A spring can balances a robot's arm. Your part closes its rear end. 400 a year.

Datum: the end of the can's tube, measured inward. The tube is steel, 200 outside and 184 inside, and may be drilled. A rubber ring, 180 × 184, rests against your inner face at 40.

In normal work nothing pushes on the lid. If the rod inside parts, the spring drives the piston against it. The spring holds up to 36 kN and 4.8 kJ, and must stay in the can.

For fitting, two screws M12×1.5, 90 long, have to reach through the lid and push the piston 31 inward from your inner face, against 3.4 kN. They bear on it at radius 65. Breather plugs of the same thread then take their places. The can has no hood over it and is hosed down.

The lid is a safety part first, so I make it a solid plug and not a thin cap. It is turned from S355 bar: a flange of 200, 5 thick, stops on the tube's end, and a spigot of 183.5 fills the bore for 40.

Four M16 screws enter radially through the tube, 24 from its end, into threads 26 long. They work in shear: 36 kN / 4 = 9 kN each, or 57 MPa on a thread's 157 mm². That covers the spring's force. The blow of a piston thrown by a parted rod is harder to work out, and I want a test for it.

The jack screws get 24 of thread at the outer side, then a clear way of 13.5. A 90 mm screw in a lid 45 thick can stand 45 out on the inside, and 31 is needed. Both lie at 45° between the radial screws, so the holes do not meet.

The spigot is 0.5 smaller than the bore, and the radial screws do not press the flange against the tube, so a dry joint would let the hose's water in. I therefore have flange, spigot and the four screws, under their heads too, bedded in a neutral-curing elastic sealant when the lid is fitted. It fills the gap of 0.25 all round, and the screws go in before it sets.

CAD program (CadQuery, mm):

```python
"""Can lid."""

import cadquery as cq

CAN_D = 200
CAN_WALL = 8
CAN_TAIL = -751
CAN_BORE = CAN_D - 2 * CAN_WALL
LID_SPIGOT = 40
CAN_LID_SCREWS = CAN_TAIL + 24
LID_FLANGE = 5
EDGE = 0.5
POINT = 0.6  # height of a drill's point, per radius

# two screws ISO 8676 M12x1.5x90 push the piston inward, and reach at most 76 in from the outer face; breather plugs then take their place
JACK_CIRCLE = 130
JACK_R = 12 / 2
JACK_THREAD = 24
JACK_WAY_R = 13.5 / 2

# M16 holes for the can's screws
TAP_R = 16 / 2
TAP_DRILL_R = 14 / 2
TAP_THREAD = 26
TAP_DEPTH = 32

# flange and spigot
lid = (
    cq.Workplane("XY", origin=(0, 0, -LID_FLANGE))
    .circle(CAN_D / 2)
    .extrude(LID_FLANGE)
    .edges("%CIRCLE")
    .chamfer(EDGE)
    .faces(">Z")
    .workplane()
    .circle((CAN_BORE - 0.5) / 2)  # bedded in sealant, which fills the spigot's play
    .extrude(LID_SPIGOT)
    .faces(">Z")
    .edges()
    .chamfer(EDGE)
)

# jack screw holes, threaded from the outer face and cleared from the spigot's end
way_end = JACK_THREAD - LID_FLANGE
jack = (
    cq.Workplane("XZ", origin=(JACK_CIRCLE / 2, 0, 0))
    .polyline([
        (0, -LID_FLANGE),
        (JACK_R, -LID_FLANGE),
        (JACK_R, way_end - POINT * (JACK_WAY_R - JACK_R)),
        (JACK_WAY_R, way_end),
        (JACK_WAY_R, LID_SPIGOT),
        (0, LID_SPIGOT),
    ])
    .close()
    .revolve(360, (0, 0), (0, 1))
)
for angle in (45, 225):
    lid = lid.cut(jack.rotate((0, 0, 0), (0, 0, 1), angle))

# radial tapped holes, each with the drill's point
tap = (
    cq.Workplane("XZ", origin=(CAN_BORE / 2, 0, CAN_LID_SCREWS - CAN_TAIL))
    .polyline([
        (0, 0),
        (0, TAP_R),
        (-TAP_THREAD, TAP_R),
        (-TAP_THREAD, TAP_DRILL_R),
        (-TAP_DEPTH, TAP_DRILL_R),
        (-TAP_DEPTH - POINT * TAP_DRILL_R, 0),
    ])
    .close()
    .revolve(360, (0, 0), (1, 0))
)
for angle in (0, 90, 180, 270):
    lid = lid.cut(tap.rotate((0, 0, 0), (0, 0, 1), angle))

result = lid
```
